A ring is needed round the propeller at the tail of an underwater drone. It keeps lines, hands and hull paint away from the blades and guides the water.

Measure along the propeller's axis from the blades' plane, ahead positive.

- Propeller: 96 mm in diameter, 3,500 rpm, 330 W, in both directions but mostly ahead.
- Support: four struts, 7 mm wide and 90° apart. They come from ahead and can be trimmed to the ring's inside, up to 59 mm radius. Each has a 2.3 mm radial pilot hole at +21 mm.
- Tail blades pass above and below. Stay within 75 mm radius and behind +40 mm. From about 100 mm radius outward the blades sweep back over the ring and the upper and lower struts, as far as +15 mm.
- The blades must not touch when the ring is bumped.
- The ring comes off to change the propeller.
- Sea water, 10 a year.

I read this as a guard first and a nozzle second. Its section is a curved foil turned about the axis. Printing in PA12 powder gives that directly, and nylon flexes in a bump where a cast ring might crack.

With its grille the ring is 68 mm long, from +32 to -36 mm, so it covers the blades well on both sides. The mouth flares and is up to 130 mm across outside, to draw water in from the sides at low speed. At its lip the inside and the outside would meet in a sharp corner of nearly 90°, so it is rounded to 1.5 mm radius, to spare lines and paint. The inside narrows from 123 mm at the lip to 101 mm behind the propeller. Around the blade tips it leaves a gap of nearly 3 mm: small enough to limit leakage round the tips, with some room for flexing.

A bare ring would guard the blades only from the side. Through its open ends a finger would meet the blades about 20 mm in from behind and 24 mm from ahead. So the ring has a grille behind its aft end, printed in one with it, between -28 and -36 mm, with bars 2 mm wide and 8 mm deep. A push of 100 N on its middle bends it by about 1 mm, and the shaft's end at -23 mm is 5 mm away. The struts' designer is asked for another ahead of the propeller, with the same bars, between +24 and +32 mm and out to 54 mm radius, as the ring could not carry that one past the blades. Until the struts have it, a finger can still reach the blades from ahead. Openings of at most 8 mm square, at least 15 mm from the blades, keep fingers out. Between 2 mm bars they leave 64% of the stream open, so the grilles cost thrust, and how much must be measured.

At +21 mm the wall is thick enough to sink the heads of four radial screws in 6 mm recesses, with about 6 mm of nylon under each. They thread into the struts' pilot holes, so four screws free the ring and nothing stands out to catch a line. The upper and lower screws lie under the tail blades, with about 55 mm of room over their heads: enough for a short bit in a ratchet, but not for a common screwdriver.

The model, in build123d:

```python
"""Duct. x runs ahead along the propeller's axis, and the blades' plane is at x = -680."""

from build123d import *

DUCT_SCREW_X = -659
DUCT_SCREW_SEAT = 60.5
DUCT_OUTSIDE = [(61.5, -647), (64, -651), (62.5, -668), (57.5, -692), (52.5, -708)]
DUCT_INSIDE = [(50.5, -708), (50.5, -686), (52, -668), (57, -653), (61.5, -647)]
DUCT_LIP_R = 1.5  # spares lines and paint
GRILLE_T, GRILLE_BAR, GRILLE_OPENING = 8, 2, 8  # the openings keep fingers off the blades
FORE = (1, 0, 0)
AFT = (-1, 0, 0)
PORT = (0, 1, 0)
UP = (0, 0, 1)
CUT = Mode.SUBTRACT


def facing(x, y, z, way=UP):
    """A place on a face; way points out of the material."""
    return Plane((x, y, z), x_dir=PORT if way[0] else FORE, z_dir=way).location


def half_section(points):
    """The face that a turned piece is revolved from: (radius, z) round its outline."""
    return Face(Wire.make_polygon([(r, 0, z) for r, z in points]))


def sink(places, outline):
    """Cuts a stepped hole at each place: (radius, depth) from its mouth down."""
    tool = Solid.revolve(half_section([(0, -outline[0][1]), *((r, -depth) for r, depth in outline)] + [(0, -outline[-1][1])] * (outline[-1][0] > 0)), 360, Axis.Z)
    with Locations(*places):
        add(tool, rotation=(0, 0, 50), mode=CUT)


DUCT_HOLES = [Rot(90 * k, 0, 0) * facing(DUCT_SCREW_X, 0, DUCT_SCREW_SEAT) for k in range(4)]


def duct_section():
    with BuildSketch() as section:
        with BuildLine():
            outside = Spline([(x, r) for r, x in DUCT_OUTSIDE])
            inside = Spline([(x, r) for r, x in DUCT_INSIDE])
            Line(outside @ 1, inside @ 0)
        make_face()
    return section.face()


def grille_outline():
    """Bars both ways, in a rim that carries on the ring's aft end."""
    inner, outer, pitch = DUCT_INSIDE[0][0], DUCT_OUTSIDE[-1][0], GRILLE_OPENING + GRILLE_BAR
    with BuildSketch() as bars:
        Circle((inner + outer) / 2)
        with GridLocations(pitch, pitch, 11, 11):
            Rectangle(GRILLE_OPENING, GRILLE_OPENING, mode=CUT)
    with BuildSketch() as outline:
        Circle(outer)
        Circle(inner, mode=CUT)
        add(bars.sketch)
    return outline.sketch


with BuildPart() as duct:
    revolve(duct_section(), Axis.X)
    fillet(duct.edges().sort_by(Axis.X)[-1], DUCT_LIP_R)
    extrude(Plane.YZ.offset(DUCT_INSIDE[0][1]) * grille_outline(), GRILLE_T, dir=AFT)
    sink(DUCT_HOLES, [(3, -6), (3, 0), (1.6, 0), (1.6, 10)])

result = duct.part
```
